A gym machine's toe support stands ahead of its two uprights, on one rail a side. Design the rail; 600 a year are needed, two a machine.

Datum: the front face of the upright's flange, on the upright's centre line, 135 mm above the floor.

- The rail is welded to that flange, which is upright, flat and 55 mm wide.
- A 6 mm strut from the flange lands on top, 112 to 160 mm along the rail.
- The toe support bolts to the rail's inner side, a plane 135 mm outboard of the datum. It uses two M12 screws at datum height, 622 and 782 mm forward, put in from the inner side only.
- A leg, 50 mm wide and 100 mm long, is welded underneath, centred 160 mm outboard and 736 mm forward. Its top is 37.5 mm below the datum.
- Load: up to 2.2 kN down, midway between the screws.
- Indoors, with sweat and cleaning.

The rail has to step 160 mm outboard and still give the toe support a straight side, so I use one tube with one bend. It leaves the flange at 16° and runs straight forward after the bend. The leg takes about 702 / 736 = 95% of the load, so mild steel tube of 50 × 75 × 2.5 mm, standing on edge, is ample.

The bend has a 300 mm radius, six times the tube's width in that plane. It ends about 42 mm past the corner. The first nut's countersink starts 10 mm further on, so both nuts sit in a flat wall.

The rear end is milled to a 16° mitre and meets the flange flat. Its slanted face is 52 mm wide, which still fits on the flange.

Both nut holes lie at mid-height. The same rail, turned over, therefore serves the other side, and one bending set-up and one drilling jig make all 600. It is powder coated after welding.

The part in CadQuery (millimetres):

```python
"""Rail."""

from math import cos, radians, sin, tan
import cadquery as cq

SIDES = (-1, 1)
TUBE = 50
TUBE_MID = 75
CORNER = 5
WALL = 2.5
PLATE = 6
HALF = TUBE / 2
WELD_NUT = {8: (14, 10), 12: (20, 14)}  # outside, length
WELD_GROOVE = 2
COLUMN_X = 200
RAIL_X = 360
RAIL_END = -850
RAIL_ANGLE = 16
RAIL_BEND = 300
RAIL_ROOT = (RAIL_X - COLUMN_X) / sin(radians(RAIL_ANGLE))
RAIL_FRONT = -RAIL_END - PLATE - RAIL_ROOT * cos(radians(RAIL_ANGLE))
TOE_Y = -708
TOE_BOLTS = 160


def tube_section(w, d, wall=WALL):
    inside = cq.Sketch().rect(w - 2 * wall, d - 2 * wall).vertices().fillet(CORNER - wall)
    return cq.Sketch().rect(w, d).vertices().fillet(CORNER).reset().face(inside, mode="s")


def pair(span):
    return [s * span / 2 for s in SIDES]


def along(x, y=0):
    """A point in the XY plane, measured from the knee along and across the front of the rail."""
    c, s = cos(radians(RAIL_ANGLE)), sin(radians(RAIL_ANGLE))
    return (RAIL_ROOT + x * c - y * s, x * s + y * c)


RAIL_START = -10
BEND_LENGTH = RAIL_BEND * tan(radians(RAIL_ANGLE / 2))  # from the knee to each end of the bend
RAIL_HOLES = [(RAIL_FRONT + RAIL_END - TOE_Y + y, 0) for y in pair(TOE_BOLTS)]

rail_line = (
    cq.Workplane("XY")
    .moveTo(RAIL_START, 0)
    .lineTo(RAIL_ROOT - BEND_LENGTH, 0)
    .tangentArcPoint(along(BEND_LENGTH), relative=False)
    .lineTo(*along(RAIL_FRONT))
    .wire()
)

# the root end is cut off at the angle of the rail
root_cut = (
    cq.Workplane("XY")
    .box(TUBE, 2 * TUBE, 2 * TUBE_MID)
    .translate((-TUBE / 2, 0, 0))
    .rotate((0, 0, 0), (0, 0, 1), RAIL_ANGLE)
)

# the inner side of the rail in front of the knee, x along the rail
rail_side = cq.Plane(
    origin=(*along(0, HALF), 0),
    xDir=(cos(radians(RAIL_ANGLE)), sin(radians(RAIL_ANGLE)), 0),
    normal=(-sin(radians(RAIL_ANGLE)), cos(radians(RAIL_ANGLE)), 0),
)

hole = WELD_NUT[12][0]

result = (
    cq.Workplane("YZ", origin=(RAIL_START, 0, 0))
    .placeSketch(tube_section(TUBE, TUBE_MID))
    .sweep(rail_line)
    .cut(root_cut)
    # holes through one wall, countersunk for the weld
    .copyWorkplane(cq.Workplane(rail_side))
    .pushPoints(RAIL_HOLES)
    .cskHole(hole, hole + 2 * WELD_GROOVE, 90, depth=HALF)
)
```
